A lifting platform has a thin steel deck on four posts. At each end, this part ties two posts' sockets together and carries the deck between them.

- Sockets: steel, 434 mm apart between centres and 52 mm high. They are 60 mm across over the lowest 38 mm, then taper to 51 mm at the top, where they meet the deck.
- Deck: 4 mm steel plate, flat, lying on the part and welded to it.
- Worst load: 6.5 kN at mid-span, when a cart of 1,000 kg stands off centre and the vehicle brakes.
- Room below: the platform's outer shell ends 73 mm under the deck.
- Painted with the deck, indoor use.
- 300 a year.

As a beam over 434 mm, the part sees 6,500 x 434 / 4 = 705 N m. I leave out the deck's help and let a plain upright bar carry it all.

Its height is 52 mm, the same as the sockets, so the rib's lower edge ends level with theirs and stays well inside the shell. In 8 mm S355 the section modulus is 8 x 52² / 6 = 3,605 mm³ and the stress 196 MPa, against a yield of 355. A rib as thin as the deck, 4 mm, would reach 391 MPa and bend.

The length is 374 mm, which just fits between the sockets' 60 mm bodies. The weld to them runs up the lower 38 mm; above that the taper leaves a small gap.

It is a rectangle without holes, cut by laser from plate, so it can be fitted either way up.

The model, in CadQuery:

```python
"""End rib, drawn lying flat: its height runs along y, from the lower edge at y = 0 to the deck."""

import cadquery as cq

POST_X = 217
SHELL_Z = 417
SHELL_H = 83
SHELL_WALL = 6
HEIGHT = SHELL_Z + SHELL_H
FRAME_Z = 438
DECK_T = 4
DECK_Z = HEIGHT - SHELL_WALL - DECK_T
RIB_H, RIB_T = DECK_Z - FRAME_Z, 8  # height and thickness
SOCKET_D = 60
length = 2 * POST_X - SOCKET_D
thickness = RIB_T

result = cq.Workplane("XY").box(length, RIB_H, thickness, centered=(True, False, False))
```
